This closes the side of a rover's electronics module, where two leaning posts leave an opening 551 mm wide at 3 mm above the hinge line and 317 mm wide at 405 mm below it; a rail's underside lies 5 mm above that line, and a sill's flat face, against which it closes, runs from 397 to 415 mm below. Two friction hinges of 2.5 N m each stand 170 mm either side of the middle, each with two M5 holes 30 mm apart and 15 mm below the line, and two 20 N magnets wait for steel discs on M4 screws 195 mm either side and 215 mm down. It must stay open at any angle, be opened with gloves, and let out the air that fans blow in; two are needed a year.

A flat sheet is enough, since the sill and the magnets back it up. I laser-cut it from 2 mm 5052-H32: 548 mm wide at the top before its corners are rounded, 314 at the bottom and 408 high, 1.5 mm clear of each post when shut and 8 mm over the sill. The hinge pins stand 6.5 mm out from its face, so as it opens its upper corners sink 5.5 mm before they leave the posts, which close in by 1.6 mm over that height. With a 3 mm radius, like that of the lower corners, they would pass with only 0.05 mm and scrape, so both upper corners have a radius of 10 mm, which leaves 1 mm.

It weighs 0.93 kg with its centre 181 mm below the hinges, so it asks 1.7 N m when level. The hinges hold 5, and it stays where it is left.

Two holes for knobs lie 384 mm down, near the lower edge, where pulling is easiest: the magnets ask 40 x 215 / 384 = 22 N and the hinges another 13. A slot of 90 x 36 mm takes gloved fingers and lets the air out through some 3,000 mm². The hinge holes are 6.4 mm for pressed-in M5 nuts, because 2 mm of sheet is too thin to tap.

The model, in CadQuery:

```python
"""Door, as it hangs shut on the rover: x points outward, y runs along the side from the door's middle, and z up from the ground.

The hinge line lies at z = 940, and the door's outer face at x = 300.
"""

from math import cos, radians, tan
import cadquery as cq

CLEAR = {3: 3.4, 4: 4.5, 5: 5.5, 6: 6.6, 8: 9}
LARGE_CLINCH_HOLE = 6.4
BAR = 20
DECK_W = 600
TOP_Z = 955
KEEL_Z = 361
LEAN = 16
SHOULDER_Y = 119
PANEL_T = 2
DOOR_Z = 535
PANEL_TOP = 943
HAND_SLOT, HAND_SLOT_Z = (90, 36), 662
KNOB_Y = 116
KNOB_Z = 556
CATCH_Z = 725
CATCH_IN = 28
HINGE_PITCH = 30
HINGE_Y = 170


def both(v):
    return (-v, v)


def post_at(foot, z):
    return foot + (z - KEEL_Z) * tan(radians(LEAN))


def half(z):
    return post_at(SHOULDER_Y, z) - BAR / 2 / cos(radians(LEAN)) - 1.5


DOOR_X = DECK_W / 2 - PANEL_T
DOOR_HOLES = [(y + dy, TOP_Z - HINGE_PITCH) for y in both(HINGE_Y) for dy in both(HINGE_PITCH / 2)]
CATCH_Y = post_at(SHOULDER_Y, CATCH_Z) - CATCH_IN
STRIKES = [(y, CATCH_Z) for y in both(CATCH_Y)]
KNOBS = [(y, KNOB_Z) for y in both(KNOB_Y)]

door = (
    cq.Workplane("YZ", origin=(DOOR_X, 0, 0))
    .polyline([
        (-half(DOOR_Z), DOOR_Z),
        (half(DOOR_Z), DOOR_Z),
        (half(PANEL_TOP), PANEL_TOP),
        (-half(PANEL_TOP), PANEL_TOP),
    ])
    .close()
    .extrude(PANEL_T)
    .edges("|X and <Z").fillet(3)
    .edges("|X and >Z").fillet(10)  # the upper corners sink between the posts as it opens
    .pushPoints([(0, HAND_SLOT_Z)]).slot2D(*HAND_SLOT).cutBlind(PANEL_T)
    .pushPoints(DOOR_HOLES).circle(LARGE_CLINCH_HOLE / 2).cutBlind(PANEL_T)
    .pushPoints(STRIKES + KNOBS).circle(CLEAR[4] / 2).cutBlind(PANEL_T)
)

result = door
```
